- Carries the welding torch on a robot's wrist; the torch cable runs through it.
- Datum: the front face; distances run back from it.
- Torch: 50 mm hole, 62 mm pilot 3 mm high, eight M4 on a 56 mm circle in the pilot's face, a 4 mm pin on a 71 mm circle.
- Front seal: 85 mm shaft, lip at 8.6 mm, fitted from the front.
- Crossed roller bearing, 80 mm bore, at 14 to 22 mm.
- Behind it a clamp ring, 60.2 mm bore, 6 mm thick, with eight M3 threads on a 71 mm circle.
- Driving gear: 56 mm bore, 13 mm long, at 29 to 42 mm.
- Rear seal: 55 mm shaft, lip at 45.4 mm; the flange enters it gear end first.
- Loads: 6 kg, 10 N m tilting, 16 N m drive peak; 105 rpm.
- Spatter, IP67. 3,000 a year.

Everything sits on one axis, so this is one turned piece, 50 mm long. Behind the pilot its diameters step down from front to back: 85, 80, 60, 56 and 55 mm. Bearing, clamp ring and gear go on from behind past the smaller steps.

The torch's interface leaves only 28 - 2 - 25 = 1 mm of metal between an M4 thread and the bore. That, and two seal tracks, call for heat-treated 42CrMo4.

The bearing rests against the 85 mm step. Its seat ends 0.2 mm short of the bearing's rear face, so the clamp ring presses on the bearing and not on the flange. Eight M3 screws pull that ring from the front, their heads sunk 4.5 mm. Their holes lead past both seals to the gears, so with bare heads the flange would miss IP67. Each head is therefore bedded in liquid sealant when it is screwed down, which closes its hole at the front. A screw that has been loosened is cleaned and bedded afresh.

The gear's seat is ground to 56.08 mm for a press fit, against the 60 mm shoulder. Both seal tracks have 30° lead-ins, each at the end where its seal arrives. The flange is zinc plated against spatter and damp, but the seats of bearing and gear and both seal tracks are masked: zinc would alter the fits, and the lips would rub it off and leak.

CAD program (build123d, mm):

```python
"""Tool flange. It stands on its rear end: z runs from there, at 0, up to the front face at 50."""

import math
from collections import namedtuple
from build123d import *

LEAD_IN = 0.5
TIGHT = 0.08  # goes on to the ground seat of a pressed gear
PITCH = {3: 0.5, 4: 0.7, 5: 0.8, 6: 1, 8: 1.25, 10: 1.5, 12: 1.75, 16: 2}
CLEARANCE = {3: 3.4, 4: 4.5, 5: 5.5, 6: 6.6, 8: 9, 10: 11, 16: 18}
UP, DOWN, NEAR, FAR, FRONT, REAR = (Vector(v) for v in ((0, 0, 1), (0, 0, -1), (0, -1, 0), (0, 1, 0), (-1, 0, 0), (1, 0, 0)))
HOLLOW_D = 50
FLANGE_BEARING = (80, 96, 8)
CLAMP_CIRCLE = 71
TOOL_PILOT, TOOL_CIRCLE = 62, 56  # tool face: 50 bore, 62 pilot, eight M4 on a 56 circle


def facing(at, way, x=None):
    """The plane at a point that looks along way."""
    way = Vector(way)
    x = Vector(x) if x is not None else FAR if abs(way.X) > 0.9 else REAR
    return Plane(at, x_dir=x - way * x.dot(way), z_dir=way)


def put(at, way, x=None):
    return Location(facing(at, way, x))


def ring_of(at, way, circle, count, start=0.0):
    plane = facing(at, way)
    return [plane.from_local_coords(Vector(circle / 2, 0).rotate(Axis.Z, start + 360 * k / count)) for k in range(count)]


def outline(plane, corners, inset=0.0):
    """A face from corners (u, v, radius) that run anticlockwise, drawn in by inset."""
    points, runs = [Vector(c[0], c[1]) for c in corners], []
    for k, corner in enumerate(corners):
        come, go = (points[k] - points[k - 1]).normalized(), (points[(k + 1) % len(points)] - points[k]).normalized()
        turn = math.atan2(come.cross(go).Z, come.dot(go))
        inward = UP.cross(come + go).normalized()
        tip = points[k] + inward * (inset / math.cos(turn / 2))
        r = max(corner[2] - math.copysign(1, turn) * inset, 0.5) if len(corner) > 2 and corner[2] else 0
        leg = r * abs(math.tan(turn / 2))
        runs.append((tip - come * leg, tip + inward * math.copysign(r / math.cos(turn / 2) - r, turn), tip + go * leg))
    edges = []
    for k, (start, middle, end) in enumerate(runs):
        if (start - runs[k - 1][2]).length > 1e-6:
            edges.append(Edge.make_line(runs[k - 1][2], start))
        if (end - start).length > 1e-6:
            edges.append(Edge.make_three_point_arc(start, middle, end))
    return plane * Face(Wire(edges))


def spin(at, way, corners, mode=Mode.ADD):
    """Revolves corners (radius, height, fillet) about the line through at."""
    plane = facing(at, way)
    revolve(outline(Plane(at, plane.x_dir, -plane.y_dir), corners), Axis(at, way), mode=mode)


Cut = namedtuple("Cut", "kind note way spots d depth cored point", defaults=(0, 0, 140))


def bored(note, way, spots, d, depth, cored=0):
    return Cut("bore", note, way, spots, d, depth, cored)


def drilled(note, way, spots, d, depth):
    return Cut("drill", note, way, spots, d, depth)


def reamed(note, way, spots, d, depth):
    return Cut("ream", note, way, spots, d, depth)


def tapped(note, way, spots, d, depth):
    return Cut("tap", note, way, spots, d, depth)


def pilot_drill(cut):
    """Size and depth of the hole ahead of a reamer or tap."""
    if cut.kind == "ream":
        return round(cut.d) - 0.2, cut.depth + 1
    return round(cut.d - PITCH[cut.d] + 0.01, 1), cut.depth + 2.5 * PITCH[cut.d]


def hole_profile(cut):
    r, h = cut.d / 2, cut.depth
    if cut.kind == "face":
        return [(0, 0), (r, 0), (r, h + 1), (0, h + 1)]
    if cut.kind == "back":
        return [(0, -h - 1), (r, -h - 1), (r, 0), (0, 0)]
    if cut.kind == "bore":
        return [(0, -h), (r, -h), (r, 0.5), (0, 0.5)]
    if cut.kind == "seat":
        return [(0, -h), (r, -h), (r, -LEAD_IN), (r + LEAD_IN, 0), (0, 0)]
    point = math.tan(math.radians(90 - cut.point / 2))
    if cut.kind == "drill":
        return [(0, -h - r * point), (r, -h), (r, 0.5), (0, 0.5)]
    core, deep = pilot_drill(cut)
    return [(0, -deep - core / 2 * point), (core / 2, -deep), (core / 2, -h), (r, -h), (r, 0.5), (0, 0.5)]


def machine(cuts):
    """Takes the features out of the part that is being built."""
    for cut in cuts:
        if cut.kind == "skim":
            plane = facing(cut.spots[0], cut.way)
            path = [plane.to_local_coords(Vector(p)) for p in cut.spots]
            with BuildSketch(plane) as swept:
                for a, b in zip(path, path[1:]):
                    with Locations(((a.X + b.X) / 2, (a.Y + b.Y) / 2)):
                        SlotCenterToCenter((b - a).length, cut.d, rotation=math.degrees(math.atan2(b.Y - a.Y, b.X - a.X)))
            extrude(swept.sketch, cut.depth + 1, dir=cut.way, mode=Mode.SUBTRACT)
        elif cut.kind == "slot":
            plane = facing(cut.spots[0], cut.way)
            with BuildSketch(plane) as slot:
                SlotArc(Edge.make_three_point_arc(*map(plane.to_local_coords, cut.spots)), cut.d)
            extrude(slot.sketch, cut.depth, dir=-cut.way, mode=Mode.SUBTRACT)
        else:
            hole = Solid.revolve(outline(Plane.XZ, hole_profile(cut)), 360, Axis.Z)
            add([put(p, cut.way) * hole for p in cut.spots], mode=Mode.SUBTRACT)


Turned = namedtuple("Turned", "outside inside", defaults=([],))


def stepped(steps, sign):
    """Corners (radius, z) of an outside (sign 1) or a bore (-1), each free edge chamfered."""
    corners, z = [], 0
    for k, (d, length, *ramp) in enumerate(steps):
        drops = [sign * (d - steps[j][0]) / 2 if 0 <= j < len(steps) else 1 for j in (k - 1, k + 1)]
        edges = [(0.3 if drop > 0.8 else max(drop, 0),) * 2 for drop in drops]
        for rise in ramp:
            edges[rise > 0] = abs(rise), abs(rise) / math.tan(math.radians(30))
        (low, up), (high, down) = edges
        corners += [(d / 2 - sign * low, z), (d / 2, z + up), (d / 2, z + length - down), (d / 2 - sign * high, z + length)]
        z += length
    return [p for p, before in zip(corners, [(0, -1), *corners]) if math.dist(p, before) > 1e-6]


def turn(shape):
    outside = stepped(shape.outside, 1)
    inside = stepped(shape.inside, -1) if shape.inside else [(0, 0), (0, outside[-1][1])]
    spin((0, 0, 0), UP, outside + inside[::-1])


FLANGE_D = 85
TOOL_FLANGE = Turned([(55, 7.5, -1.5), (56 + TIGHT, 13.5), (60, 7.2), (FLANGE_BEARING[0] - 0.02, 7.8), (FLANGE_D, 11, 2.25), (TOOL_PILOT, 3)], [(HOLLOW_D, 50)])
TOOL_FLANGE_CUTS = [tapped("tool threads", UP, ring_of((0, 0, 50), UP, TOOL_CIRCLE, 8, 22.5), 4, 9),
                    reamed("tool pin hole", UP, ring_of((0, 0, 47), UP, CLAMP_CIRCLE, 1, 22.5), 4, 6),
                    bored("screw pockets", UP, ring_of((0, 0, 47), UP, CLAMP_CIRCLE, 8), 6, 4.5),  # the heads are bedded in liquid sealant, as their holes pass both seals
                    drilled("screw holes", UP, ring_of((0, 0, 42.5), UP, CLAMP_CIRCLE, 8), CLEARANCE[3], 15)]

with BuildPart() as flange:
    turn(TOOL_FLANGE)
    machine(TOOL_FLANGE_CUTS)

result = flange.part
```
